Inside the robot's catching frame hangs a loose net that slows table tennis balls down. I need the binding for one half of its top edge; the other half uses the same piece turned over.

Measure in the plane of the net, sideways from the middle and up from the middle line of the net's lower binding, which lies 11 mm above the net's lower edge. The binding is sewn to the roof net at two places: 529 mm up at the middle, and 440 mm up at 734 mm to the side. Between them it hangs free below the roof, which runs straight from one point to the other. The net itself is nylon, 44 mm mesh, 1.8 mm twine, and will be cut to suit your line. Loads are its own weight, about 70 g for the whole net, and balls hitting it. 6,000 a year.

A hanging edge sags between its two fixings. If the tape were cut straight, it would have to be pulled taut to lie flat, and this net works by being loose. So the sag is cut in: the upper edge drops 14 mm below the straight line at mid-span and meets the roof at both ends.

The curve is made of six straight runs, each about 122 mm wide. That is close enough to the hanging line for cloth.

The tape is nylon cloth 1.5 mm thick and 22 mm high all along. The net's top edge can lie on its middle line, with 11 mm of cloth above and below for stitching. The shape fits on a steel-rule die, which cuts the bent outline as easily as a straight one. The ends are upright, so the two halves meet at the middle.

CAD program (build123d, mm):

```python
"""Upper trap tape."""

from math import cos, pi, radians, sin, tan
from build123d import *

TABLE_TOP = 230
TUBE = 12.7
SIDES = (1, -1)
FRAME_Y = 217.5
MAST_JOINT = 346
ARM_PIVOT = (24, 264)
ARM_ANGLE = 30
ARM_STRAIGHT = 442
CURVE_LEAD, CURVE_RADIUS, CURVE_ANGLE, CURVE_END, CURVE_DROOP = 240, 150, 60, 128, 3.5
FINE_TWINE = 1
TAPE = 22
TAPE_THICK = 1.5
SLEEVE_THICK = 1.5
TRAP_Y, TRAP_LOW, TRAP_LEAN, TRAP_SAG = 122, TABLE_TOP + 3, 7.5, 14
TRAP_TABS = [(739, 115), (728, 232), (721, 340)]  # x, and height along the net
TRAP_SIDE = [(751, -TAPE / 2), *TRAP_TABS, (723, 420)]


def polar(radius, angle, about=(0, 0)):
    return about[0] + radius * cos(radians(angle)), about[1] + radius * sin(radians(angle))


def route(points, closed=False):
    """Straight lines through the points; a third number rounds that corner."""
    spots, runs = [Vector(p[0], p[1]) for p in points], []
    for k, (point, spot) in enumerate(zip(points, spots)):
        if len(point) > 2 and point[2]:
            back, on = (spots[k - 1] - spot).normalized(), (spots[(k + 1) % len(spots)] - spot).normalized()
            half = radians(back.get_angle(on)) / 2
            reach = point[2] / tan(half)
            runs.append((spot + back * reach, spot + (back + on).normalized() * point[2] * (1 / sin(half) - 1), spot + on * reach))
        else:
            runs.append((spot,))
    with BuildLine() as line:
        for k, run in enumerate(runs):
            if len(run) > 1:
                ThreePointArc(*run)
            if closed or k < len(runs) - 1:
                Line(run[-1], runs[(k + 1) % len(runs)][0])
    return line.wire()


def outline(points):
    return Face(route(points, closed=True))


CURVE_CORNER = (0, CURVE_LEAD + CURVE_RADIUS * tan(radians(CURVE_ANGLE / 2)))
CURVE_TIP = polar(CURVE_CORNER[1] - CURVE_LEAD + CURVE_END, 90 + CURVE_ANGLE, CURVE_CORNER)
ARM = {side: Pos(side * ARM_PIVOT[0], FRAME_Y, ARM_PIVOT[1]) * Rot(Y=side * (90 - ARM_ANGLE)) for side in SIDES}
PLUGS = [Pos(0, FRAME_Y, MAST_JOINT), *[ARM[side] * Pos(Z=ARM_STRAIGHT) for side in SIDES]]
CURVES = [place * Rot(Z=side * CURVE_DROOP) for place, side in zip(PLUGS, (0, *SIDES))]
TIPS = [place * Pos(0, *CURVE_TIP) * Rot(X=CURVE_ANGLE) for place in CURVES]
PEAK, CORNER = TIPS[0].position, TIPS[1].position
ROOF_UP = (CORNER - PEAK).cross(-Plane(TIPS[0]).z_dir).normalized()
ROOF = Plane(PEAK - ROOF_UP * (TUBE / 2 + SLEEVE_THICK + FINE_TWINE / 2 - 0.25), x_dir=CORNER - PEAK, z_dir=ROOF_UP)
TRAP_NET = Plane((0, TRAP_Y, TRAP_LOW), x_dir=(1, 0, 0), z_dir=(0, -1, -tan(radians(TRAP_LEAN))))


def drawn(plane, point):
    local = plane.to_local_coords(Vector(point))
    return local.X, local.Y


def band(middle, along_x=True):
    """A tape that follows a line of points, across X or up Y."""
    dx, dy = (0, TAPE / 2) if along_x else (TAPE / 2, 0)
    return outline([*[(x - dx, y - dy) for x, y in middle], *[(x + dx, y + dy) for x, y in reversed(middle)]])


def trap_top():
    """The upper edge of the tape, from the middle of the net to the tape's outer end; it hangs from the roof at both."""
    high = lambda x: drawn(TRAP_NET, ROOF.offset(-FINE_TWINE / 2).intersect(Axis(TRAP_NET.from_local_coords((x, 0)), TRAP_NET.y_dir)))[1]
    end = TRAP_SIDE[-1][0] + TAPE / 2
    return [(x, high(x) - TRAP_SAG * sin(pi * x / end)) for x in (0.2 + (end - 0.2) * k / 6 for k in range(7))]


sketch = band([(x, y - TAPE / 2) for x, y in trap_top()])
thick = TAPE_THICK

with BuildPart() as piece:
    extrude(sketch, thick / 2, both=True)

result = piece.part
```
